This plate closes the right end of a washing robot's brush hood and carries the whole brush drive.

Datum: the brush axis; distances are forward and up, in mm.
- Hood, 2 mm aluminium sheet, to which it is welded: from (106, 50) up to (106, 104), back to (−2, 104), down to (−86, 55) and (−86, −2).
- Brush bearing flange, outside: 42 mm spigot, four M4 screws on a 56 mm circle.
- Gearmotor, inside, 2 kg, at (−120, 10): 32 mm boss, four M5 screws on a 44 mm circle.
- Chain between the two, pulling up to 600 N.
- Chain tensioner: M6 carriage bolt near (−60, −5), set up and down over 8 mm.
- Chain guard: M4 screws at (−10, 54), (6, 40), (−74, −28).
- Sensor arm, outside: M3 screws at (−178, 8), (−160, 8). Its top folds in over the plate, 16 above the axis; its sensor hangs in line with the plate, from −213 to −185.
- Splash flap, outside: 1.5 mm rubber, bonded round the hood's front corner.
- The glass lies 62 below, 54 with the head lowered; steps of 10 must pass.
- Wet; 150 a year.

Both shafts belong in one plate: the chain's 600 N then closes within it, and one laser cut fixes the 120 mm between motor and brush. A separate motor bracket would add a joint exactly there.

I take 5 mm 5052, which welds well to the hood. It is thick enough to be tapped directly, so the guard's M4 and the sensor arm's M3 screws need no nuts. The flange's screws, which carry the brush, get press-in steel nuts.

Spigot and boss holes have 0.3 mm of clearance. The tensioner's slot is 6.5 × 15 mm: its sides hold the bolt's square neck, so one spanner is enough, and the neck can move 9 mm.

The outline follows the hood, but stops 1.5 mm short of its front to leave room for the flap's bend, and runs on behind it in an ear, 184 mm behind the brush axis, for motor and sensor arm. The sensor begins 1 mm further back; if the ear reached it, only the play of the arm's screws would make room for paint and tolerance. The lower edge is 38 mm below the axis, so 16 mm stay free when the head is lowered. There is also a plain 5 mm hole ahead of the brush axis.

The model, in CadQuery:

```python
"""Drive end plate. x points forward, y up, and z outward from the inner face; the brush axis lies at x = 484, y = 62."""

import cadquery as cq

SIDES = (-1, 1)  # both ways from a centre
CLEAR = {3: 3.4, 4: 4.5, 5: 5.5, 6: 6.6, 8: 9, 10: 10.5}
CLINCH = {3: (4.2, 6.3, 1.5), 4: (5.4, 7.9, 2), 5: (6.4, 8.7, 2), 6: (8.7, 11, 4)}  # hole, body, height
BRUSH_X = 484
BRUSH_Z = 62
END_T = 5
HOOD_FRONT, HOOD_TOP, HOOD_RIDGE, HOOD_LIP_Z = 590, 166, 482, 112
HOOD_BACK = 398
HOOD_EAVE = 117
END_FOOT, END_CHIN, END_HOLE, END_HOLE_AT = 24, 548, 5, (512, 96)
SKIRT_T = 1.5
BRUSH_PILOT = 42
BRUSH_PCD = 56
BRUSH_HOLES = [(a * BRUSH_PCD / 8 ** 0.5, b * BRUSH_PCD / 8 ** 0.5) for a in SIDES for b in SIDES]
PINION_X = 364
PINION_Z = 72
GEARHEAD_BOSS = 32
GEARHEAD_PCD = 44
GEARHEAD_HOLES = [(a * GEARHEAD_PCD / 8 ** 0.5, b * GEARHEAD_PCD / 8 ** 0.5) for a in SIDES for b in SIDES]
TENSIONER_X = 424
TENSIONER_SLOT_Z = 57
TENSIONER_SLOT_L = 15
TENSIONER_SLOT_W = 6.5
GUARD_SCREWS = [(474, 116), (490, 102), (410, 34)]
SENSOR_HOLES = 18
ARM_X = 300
ARM_Z = 80
ARM_T = 2
ARM_STEP = 15
ARM_HOLE_Z = ARM_Z - 10


def outline_plate(thickness, *corners):
    """A flat plate with its outline through corners (x, y, radius)."""
    plate = cq.Workplane("XY").polyline([c[:2] for c in corners]).close().extrude(thickness)
    for x, y, r in corners:
        corner = cq.selectors.NearestToPointSelector((x, y, thickness / 2))
        plate = plate.edges("|Z").edges(corner).fillet(r)
    return plate


ARM_HOLES = [a * ARM_STEP + b * SENSOR_HOLES / 2 for a in SIDES for b in SIDES]
END_THREADS = [(ARM_X + x, ARM_HOLE_Z) for x in ARM_HOLES[2:]]


def end_plate():
    front, ear, roof = HOOD_FRONT - SKIRT_T, ARM_X, ARM_Z - 2 * ARM_T  # the ear ends 1 short of the sensor
    return (
        outline_plate(
            END_T,
            (front, HOOD_TOP, 3), (HOOD_RIDGE, HOOD_TOP, 4), (HOOD_BACK - 2, HOOD_EAVE + 1, 10),
            (342, 99, 14), (333, roof, 3), (ear, roof, 3), (ear, 58, 6), (340, 40, 20), (396, END_FOOT, 30),
            (END_CHIN, END_FOOT, 20), (END_CHIN + 4, 72, 30), (front, HOOD_LIP_Z - 2, 6),
        )
        .faces(">Z").workplane(origin=(BRUSH_X, BRUSH_Z, 0))
        .hole(BRUSH_PILOT + 0.3)
        .pushPoints(BRUSH_HOLES).hole(CLINCH[4][0])
        .faces(">Z").workplane(origin=(0, 0, 0))
        .pushPoints([END_HOLE_AT]).hole(END_HOLE)
        .pushPoints(END_THREADS).hole(3)  # M3
    )


result = (
    end_plate()
    .faces(">Z").workplane(origin=(PINION_X, PINION_Z, 0))
    .hole(GEARHEAD_BOSS + 0.3)
    .pushPoints(GEARHEAD_HOLES).hole(CLEAR[5])
    .faces(">Z").workplane(origin=(0, 0, 0))
    .pushPoints(GUARD_SCREWS).hole(4)  # M4
    .pushPoints([(TENSIONER_X, TENSIONER_SLOT_Z)])
    .rect(TENSIONER_SLOT_W, TENSIONER_SLOT_L)  # holds the bolt's square neck
    .cutThruAll()
)
```
